The limit-switch box has to stand over the actuator, in line with its pinion. Design the piece that carries it. Heights are from the actuator's top face, the rest from the pinion's axis.

Two steel feet are already on the actuator. Their upright walls face each other, 50.5 mm either side of the axis, 60 mm wide and 21 mm high. Each wall has two 5.5 mm holes, 22.5 mm either side of centre and 13 mm up. The bend at the wall's foot rises 4.5 mm on the inside. The box's flat underside must lie at 30 mm; it has four blind M6 threads on a 50 mm circle, at 45 degrees. A 12 mm shaft comes down from the box on the axis, with a circlip right under the box that needs pliers. The pinion, 20 mm across, stands 20 mm high. The box weighs under 2 kg. Outdoors, hosed down, 3,000 a year.

A light box on two upright walls needs only a bridge of sheet: 2.5 mm S235, laser cut, bent twice and powder coated. It costs no tool and can be bent to suit the feet.

It is a U upside down, 100.5 mm over its legs, to go between the feet, and 60 mm wide like them. The feet's walls are 101 mm apart, but a bracket of that width won't drop in: some 0.08 mm of powder on each leg makes it 101.16 mm. At 100.5 mm it comes to 100.66 mm with its powder, and the side bolts draw up the 0.34 mm that is left. The top is at 30 mm. The legs end at 5.5 mm, 1 mm above the bend inside each foot.

A 26 mm hole in the middle clears the shaft and leaves room for circlip pliers. Round it are four 6.6 mm holes for bolts up into the box. The legs are tapped M5 at the feet's holes, so no nut has to be held inside. That gives only 2.5 / 0.8 = 3 turns of thread, enough for this weight but easily stripped by a heavy hand. The bolt clearance leaves the box to be centred by eye on the pinion.

The part in CadQuery (millimetres):

```python
"""Box bracket."""

from math import sqrt
import cadquery as cq

F05 = 25 / sqrt(2)
SHEET, BEND_R = 2.5, 2
BRACKET_H, BRACKET_HALF, BRACKET_W, LEG_END, SIDE_BOLT = 30, 50.25, 60, 5.5, (22.5, 13)  # the feet's walls are at 50.5: room for powder


def bent_block(half_length, top, radius):
    """A block from the leg ends up to top, with its two upper bends rounded."""
    return (
        cq.Workplane("XY", origin=(0, 0, LEG_END))
        .box(2 * half_length, BRACKET_W, top - LEG_END, centered=(True, True, False))
        .edges("|Y and >Z")
        .fillet(radius)
    )


bracket = bent_block(BRACKET_HALF, BRACKET_H, BEND_R + SHEET).cut(
    bent_block(BRACKET_HALF - SHEET, BRACKET_H - SHEET, BEND_R)
)

bracket = (
    bracket.faces(">Z")
    .workplane(origin=(0, 0, BRACKET_H))
    .hole(2 * 13)
    .faces(">Z")
    .workplane(origin=(0, 0, BRACKET_H))
    .rarray(2 * F05, 2 * F05, 2, 2)
    .hole(2 * 3.3)
)

side_bolts = (
    cq.Workplane("YZ")
    .pushPoints([(s * SIDE_BOLT[0], SIDE_BOLT[1]) for s in (-1, 1)])
    .circle(2.5)  # M5, three turns in the sheet itself
    .extrude(1.5 * BRACKET_HALF, both=True)
)

result = bracket.cut(side_bolts)
```
